- On a crawler's belt tensioner, a plastic slider carries one end of the sprocket's axle. This part clamps the slider to the frame and gives its adjusting screw something fixed to push from.
- Datum: the slider's outer face, midway between two clamping screws.
- Clamping screws: 2.9 × 25 mm, thread-forming, 7.5 mm above and below the datum. They pass through this part, 4 mm of slider and 6 mm of frame plate into a spacer.
- The slider has slots 3.4 mm wide and 14.4 mm long for them, along its travel.
- Adjusting screw: M3 × 20, along the travel, 3.4 mm out from the face. Its tip pushes a lug 6 mm from the datum, which must be free to move 3 mm nearer and 8 mm away.
- Thrust: about 110 N.
- Dry sand, 60 °C. Eight a year.

Screw heads alone would sink into the slots' plastic edges. A stiff bar across both slots spreads the grip and stays put while the slider moves under it. It also holds the adjusting thread, which would soon strip in plastic. Hence aluminium: 6 × 6 mm square bar, sawn to 23 mm, then drilled and tapped in a jig.

The length covers both slots with 2.3 mm to spare. A width of 6 mm puts the bar's face 3 mm from the screws' line, just where the lug arrives when the belt is slackest. The height of 6 mm leaves 9 mm of each clamping screw in the spacer.

Two 3.4 mm holes pass these screws. The M3 thread runs through the full 6 mm between them, two diameters of engagement, so 110 N loads it lightly. A lock nut can bear on the face away from the lug.

The model, in CadQuery:

```python
"""Clamp bar. Stays with the frame on the slider's two screws, and spreads their grip; the jack screw runs through it toward the sprocket."""

import cadquery as cq

M3 = 3
M3_CLEAR = 3.4
SPACER_SCREWS = 15
JACK_Z = 3.4
CLAMP_BAR = (6, 23, 6)

bar = (
    cq.Workplane("XY")
    .box(*CLAMP_BAR, centered=(True, True, False))
    .faces(">Z")
    .workplane(origin=(0, 0, 0))
    .pushPoints([(0, -SPACER_SCREWS / 2), (0, SPACER_SCREWS / 2)])
    .hole(M3_CLEAR)
)
jack = (
    cq.Workplane("YZ", origin=(-CLAMP_BAR[0] / 2, 0, JACK_Z))
    .circle(M3 / 2)
    .extrude(CLAMP_BAR[0])
)

result = bar.cut(jack)
```
